This part carries a ball nut's thrust to a pump plunger: 325 N, or 1,400 N against the front stop. Datum: its rear face, on the axis, at the start of the stroke.

Behind it is the nut: flange 35 mm, body 18 x 23 mm reaching forward, four M4 screws on a 27 mm circle at 60°, 120°, 240° and 300°. The 10 mm screw reaches to 46 mm, or 46.5 mm at the rear stop. Two 20 mm bushes guide the part from 51 to 88.5 mm. It runs in a 39 mm bore and must stop on a face at 50.5 mm after 18.5 mm of travel.

At 27.5 mm, an M4 roller stud seats 18 mm below the axis, and a 2 mm signal pin reaches 18.5 mm out sideways; a switch there comes within 16.2 mm of the axis. In front, a hardened 7.47 mm pin starts at 80 mm, and a 13 mm spring bears on a face at 90 mm. 1,500 a year.

Nothing here needs hardness, because the hardened pin takes the point load. So I turn the part from free-cutting 303 stainless and grind only the rod.

The head is 38 mm in diameter and 32 mm long, so it meets the stop after 50.5 - 32 = 18.5 mm. The rod is 19.97 mm for the bushes, with a relief at its root for the grinding wheel. An 18.02 mm bore centres the nut. An 11 mm bore, 49 mm deep, clears the screw. The weakest ring, 19.5 mm outside and 11 mm inside, has 204 mm², so 325 N gives only 1.6 MPa.

The pin's seat is 7.44 mm, a 0.03 mm press fit, and its floor takes the thrust. I bore it in line with the rod. One flat, 18 mm below the axis, seats the roller stud. Another, 14 mm out, passes the switch with 2.2 mm to spare.

The model, in build123d:

```python
"""Piston."""

import math
from build123d import *

EDGE = 0.3  # broken edge
LEAD_IN = 0.5  # chamfer where two pieces go together
PLAY = 0.03
PITCH = {2: 0.4, 2.5: 0.45, 3: 0.5, 4: 0.7, 5: 0.8}  # metric coarse threads
PISTON_D = 38
PISTON_HEAD_L = 32
PISTON_FLAT = 14
NUT_D = 18
NUT_L = 23
NUT_PCD = 27
ROD_D, ROD_END = 20, 90
NOSE_D = 7.5
NOSE_AT = 80
NOSE_PRESS = 0.03
NOSE_SEAT = NOSE_D - PLAY - NOSE_PRESS
SCREW_ROOM_D, SCREW_ROOM_L = 11, 49
FOLLOWER_AT = 27.5
FOLLOWER_SEAT = 18
DOWEL_L = 10
DOWEL_SEAT = 2.03
FLAG_OUT = 4.5


def polar(radius, angle):
    return radius * math.cos(math.radians(angle)), radius * math.sin(math.radians(angle))


def point_length(d, angle=118):
    """The length of a drill's point."""
    return d / 2 / math.tan(math.radians(angle / 2))


NUT_SCREWS = [polar(NUT_PCD / 2, a) for a in (60, 120, 240, 300)]
NUT_TAP = 8.5
STUD_TAP = 8.2


def drilled_for(d, thread):
    """How deep the tap drill goes under a thread of that depth."""
    return thread + 2 * PITCH[d]


def chamfered(outside, inside):
    """Outer and inner outline as (x, diameter), with their chamfers cut."""
    ring = [*outside, *reversed(inside)]
    flat = [Vector(corner[0], corner[1] / 2) for corner in ring]
    cut = []
    for k, corner in enumerate(ring):
        here, neighbours = flat[k], (flat[k - 1], flat[(k + 1) % len(ring)])
        points = [here + (other - here).normalized() * corner[2] for other in neighbours] if len(corner) == 3 else [here]
        cut.append([(p.X, 2 * p.Y) for p in points])
    return sum(cut[: len(outside)], []), sum(cut[len(outside) :], [])[::-1]


def half_section(outside, inside=None):
    """The sketch that a round piece is revolved from."""
    outer, inner = chamfered(outside, inside or [(outside[0][0], 0), (outside[-1][0], 0)])
    with BuildSketch() as sketch:
        Polygon(*[(x, d / 2) for x, d in inner + outer[::-1]], align=None)
    return sketch.sketch


def station(x, way=1):
    """The plane across the axis at x, facing forward or back; points on it are (y, z) if it faces forward."""
    return Plane((x, 0, 0), (0, 1, 0), (way, 0, 0))


def facing(x, way, spots):
    """Planes at the (y, z) spots of a face at x that looks forward (1) or back (-1)."""
    return [Plane((x, y, z), (0, 1, 0), (way, 0, 0)) for y, z in spots]


def radial(x, angle, radius):
    """The plane that looks outward at that radius; angles count from the far side (+y) over the top."""
    return Plane((x, *polar(radius, angle)), (1, 0, 0), (0, *polar(1, angle)))


def bore(*corners):
    """A round hollow from (depth, diameter) corners, hanging under z = 0."""
    with BuildPart() as hollow:
        with BuildSketch(Plane.XZ):
            ends = [(0, -corners[-1][0])] if corners[-1][1] else []
            Polygon((0, 0), *[(d / 2, -depth) for depth, d in corners], *ends, align=None)
        revolve(axis=Axis.Z)
    return hollow.part


def drill_hole(d, depth):
    return bore((0, d), (depth, d), (depth + point_length(d), 0))


def tapped_hole(d, thread):
    core, depth = d - PITCH[d], drilled_for(d, thread)
    return bore((0, d), (thread, d), (thread, core), (depth, core), (depth + point_length(core), 0))


PISTON_OUTSIDE = [
    (0, PISTON_D, EDGE), (PISTON_HEAD_L, PISTON_D, EDGE),
    (PISTON_HEAD_L, ROD_D - PLAY), (ROD_END, ROD_D - PLAY, 1),  # rod, in the bushes
]
PISTON_REAR_BORE = [(0, NUT_D + 0.02, LEAD_IN), (NUT_L + 0.5, NUT_D + 0.02), (NUT_L + 0.5, SCREW_ROOM_D), (SCREW_ROOM_L, SCREW_ROOM_D)]
PISTON_INSIDE = [*PISTON_REAR_BORE, (SCREW_ROOM_L + point_length(SCREW_ROOM_D), 0), (NOSE_AT, 0), (NOSE_AT, NOSE_SEAT), (ROD_END, NOSE_SEAT, LEAD_IN)]
ROD_RELIEF_L, ROD_RELIEF_D = 2, ROD_D - 0.5

with BuildPart() as piston:
    revolve(half_section(PISTON_OUTSIDE, PISTON_INSIDE), Axis.X)
    with BuildSketch(station(PISTON_HEAD_L)):  # grinding relief
        Circle(ROD_D)
        Circle(ROD_RELIEF_D / 2, mode=Mode.SUBTRACT)
    extrude(amount=ROD_RELIEF_L, mode=Mode.SUBTRACT)
    with Locations(radial(0, 0, PISTON_FLAT), radial(0, 270, FOLLOWER_SEAT)):  # flats for the home switch and the follower
        Box(PISTON_HEAD_L, PISTON_D, PISTON_D, align=(Align.MIN, Align.CENTER, Align.MIN), mode=Mode.SUBTRACT)
    with Locations(*facing(0, -1, NUT_SCREWS)):
        add(tapped_hole(4, NUT_TAP), mode=Mode.SUBTRACT)
    with Locations(radial(FOLLOWER_AT, 270, FOLLOWER_SEAT)):
        add(tapped_hole(4, STUD_TAP), mode=Mode.SUBTRACT)
    with Locations(radial(FOLLOWER_AT, 0, PISTON_FLAT)):
        add(drill_hole(DOWEL_SEAT, DOWEL_L - FLAG_OUT + 1), mode=Mode.SUBTRACT)

result = piston.part
```
